The motors of this heavy-lift fishing drone run flooded with sea water. This is the fixed core of one: it carries the stator and both shaft bearings, and stands on a pod.

Heights are above the pod's seat.
- The seat is a recess 29.1 mm across and 4 mm deep. M3 screws come up through four holes on a 22.4 mm circle.
- The stator has a 14 mm bore and is 14 mm high, and starts at 6.2 mm. Beyond 12 mm radius its windings hang 1.7 mm lower.
- Two bearings, 5 x 11 x 5 mm, start at 2.5 and 17 mm, with a distance tube between their inner rings. A washer and a screw head lie under the lower one.
- The rotor's roof turns at 23 mm.
- Lift of 35 N pulls the shaft upward; torque is 0.95 N m.

We need 8,000 a year.

Both bearings and the stator must share one axis, so I turn the part from 6061-T6 and cut all three seats in one chucking, the lower one by back-boring. Bare, it would pit in sea water beside the steel bearings, so it is anodised; the seats' sizes below are those after anodising.

Lift pulls the lower bearing upward. It is pressed into a 10.99 mm seat against a shoulder, which takes the 35 N. The upper seat is 11.03 mm, and its shoulder lies 0.3 mm below the bearing. That bearing finds its height from the distance tube and is then bonded, so the two can't be forced against each other.

The stator sits on a 17 mm collar and is bonded to a tube of 13.96 mm. Torque puts 0.95 N m / 7 mm = 136 N on 616 mm² of bond, or 0.22 MPa.

The flange is 29 mm across and 4 mm thick. It fills the recess and stays under the windings, and its four holes are tapped M3. The top ends at 22 mm, 1 mm below the rotor.

CAD program (CadQuery, mm):

```python
"""Motor base. Heights here are from the arm's axis; the pod's seat, the brief's zero, lies at 7.5."""

import cadquery as cq

POD_TOP = 11.5
SEAT_Z = 7.5
BASE_D = 29
BASE_SCREW_R = 11.2
STATOR_BORE = 14
STACK_Z = 13.7
BEARING_D = 11
BEARING_W = 5
BEARING_Z = (10, 24.5)
BASE_TOP, BEARING_SEAT = BEARING_Z[1] + BEARING_W, BEARING_D - 0.01
UPPER_SEAT, UPPER_FLOAT = BEARING_D + 0.03, 0.3  # the upper bearing finds its height clear of the shoulder, and is bonded there

BASE_SCREWS = [(BASE_SCREW_R, 0), (0, BASE_SCREW_R), (-BASE_SCREW_R, 0), (0, -BASE_SCREW_R)]
BASE_COLLAR_D, BASE_BORE, BASE_FLANGE_TOP = 17, 9.6, POD_TOP
BASE_TUBE = STATOR_BORE / 2 - 0.02
BASE_OUTSIDE = [(BASE_TUBE - 0.4, BASE_TOP), (BASE_TUBE, BASE_TOP - 0.4), (BASE_TUBE, STACK_Z), (BASE_COLLAR_D / 2, STACK_Z), (BASE_COLLAR_D / 2, BASE_FLANGE_TOP), (BASE_D / 2, BASE_FLANGE_TOP)]
BASE_UPPER_SEAT = [(UPPER_SEAT / 2 + 0.3, BASE_TOP), (UPPER_SEAT / 2, BASE_TOP - 0.3), (UPPER_SEAT / 2, BEARING_Z[1] - UPPER_FLOAT), (BASE_BORE / 2, BEARING_Z[1] - UPPER_FLOAT)]
BASE_LOWER_SEAT = [(BASE_BORE / 2, BEARING_Z[0] + BEARING_W), (BEARING_SEAT / 2, BEARING_Z[0] + BEARING_W), (BEARING_SEAT / 2, SEAT_Z + 0.3), (BEARING_SEAT / 2 + 0.3, SEAT_Z)]

base = (
    cq.Workplane("XZ")
    .polyline(BASE_OUTSIDE + [(BASE_D / 2, SEAT_Z)] + (BASE_UPPER_SEAT + BASE_LOWER_SEAT)[::-1])
    .close()
    .revolve(360, (0, 0), (0, 1))
)
screw_holes = (
    cq.Workplane("XY", origin=(0, 0, SEAT_Z))
    .pushPoints(BASE_SCREWS)
    .circle(3 / 2)
    .extrude(BASE_FLANGE_TOP - SEAT_Z)
)

result = base.cut(screw_holes)
```
